Hydraulic cylinders and links on a manipulator's arm swing on pivots. This part is the pivot in the wider forks.

- Each fork has two steel lugs, 6 mm thick and 60 mm apart, with reamed 20 mm holes.
- A bronze-bushed eye up to 59 mm wide turns between them, slowly and through less than a full turn.
- The worst load is 12.5 kN, from a 32 mm cylinder that warms up until its relief valve opens at 155 bar.
- It must turn in the bushes, never in the lugs, and must not slide out.
- The outer lug has an M6 thread 24 mm from the pivot's axis, free for locking.
- Only one end can be reached, by spanner and grease gun. Grease nipples are DIN 71412, M6.
- Hot, wet and gritty surroundings.
- Eight a year.

The load sets the strength. With 12.5 kN spread over a 59 mm eye, the middle of the pin bends with 6.25 × (33 − 14.75) = 114 N m. On a 20 mm section that is about 146 MPa, before the effect of the grease hole. Grit and slow rubbing call for a hard surface, so the pin is 42CrMo4, turned, induction hardened and ground to 19.95 mm.

For locking, a slot 4.2 mm wide and about 4 mm deep lies just outside the lug. A 4 mm keeper plate, bolted to the M6 thread, drops into it and stops both turning and sliding. A 4 mm collar remains beyond the slot.

The same end takes the nipple. A 5 mm bore leads from it to the middle of the fork, 44.1 mm from that end, where a 3 mm cross hole feeds the bushes. The pin is 82.1 mm long and stands 2 mm proud of the far lug.

The model, in FreeCAD:

```python
"""Long pin."""

import FreeCAD as App
import Part
from FreeCAD import Vector

PITCHES = {3: 0.5, 4: 0.7, 5: 0.8, 6: 1, 8: 1.25, 10: 1.5, 12: 1.75, 16: 2}
THROUGH = 2000
RUN_PLAY = 0.05  # off the shaft of a running fit
EYE_PIN = 20
LUG_T = 6
WIDE_GAP = 60
KEEPER_T = 4
KEEPER_BITE = 4
KEEPER_PLAY = 0.1
PIN_COLLAR, PIN_PROUD = 4, 2  # beyond the keeper and beyond the far lug
GREASE_THREAD = 6
GREASE_HOLE = 3


def spin(*points):
    """Turns a half section (radius, z) about Z."""
    corners = [Vector(radius, 0, z) for radius, z in points]
    face = Part.Face(Part.makePolygon(corners + corners[:1]))
    return face.revolve(Vector(0, 0, 0), Vector(0, 0, 1), 360)


def blind_thread(size, depth, floor):
    """A tapped hole, with the tap drill's run-out and point below it."""
    drill = (size - PITCHES[size]) / 2
    return spin((0, 0), (size / 2, 0), (size / 2, depth), (drill, depth), (drill, floor), (0, floor + 0.6 * drill))


PIN_END = PIN_COLLAR + KEEPER_PLAY + KEEPER_T  # from a pin's nipple end to its lug


def grease_way(middle):
    """From a nipple in a pin's end to the middle of what turns on it."""
    return blind_thread(GREASE_THREAD, 8, middle + GREASE_HOLE)


def grease_outlet(middle):
    return Part.makeCylinder(GREASE_HOLE / 2, THROUGH, Vector(-THROUGH / 2, 0, middle), Vector(1, 0, 0))


def pin_blank(diameter, gap):
    radius = (diameter - RUN_PLAY) / 2
    length = PIN_END + gap + 2 * LUG_T + PIN_PROUD
    lead = 1
    shaft = spin(
        (0, 0),
        (radius - lead, 0),
        (radius, lead),
        (radius, length - lead),
        (radius - lead, length),
        (0, length),
    )
    return shaft.cut(grease_way(PIN_END + LUG_T + gap / 2))


diameter, gap = EYE_PIN, WIDE_GAP  # diameter, and the gap of the fork
part = pin_blank(diameter, gap)
keeper_slot = Part.makeBox(
    diameter,
    diameter,
    KEEPER_T + 2 * KEEPER_PLAY,
    Vector(diameter / 2 - KEEPER_BITE - KEEPER_PLAY, -diameter / 2, PIN_COLLAR),
)
part = part.cut(keeper_slot)
part = part.cut(grease_outlet(PIN_END + LUG_T + gap / 2))

result = part.removeSplitter()
Part.show(result)
```
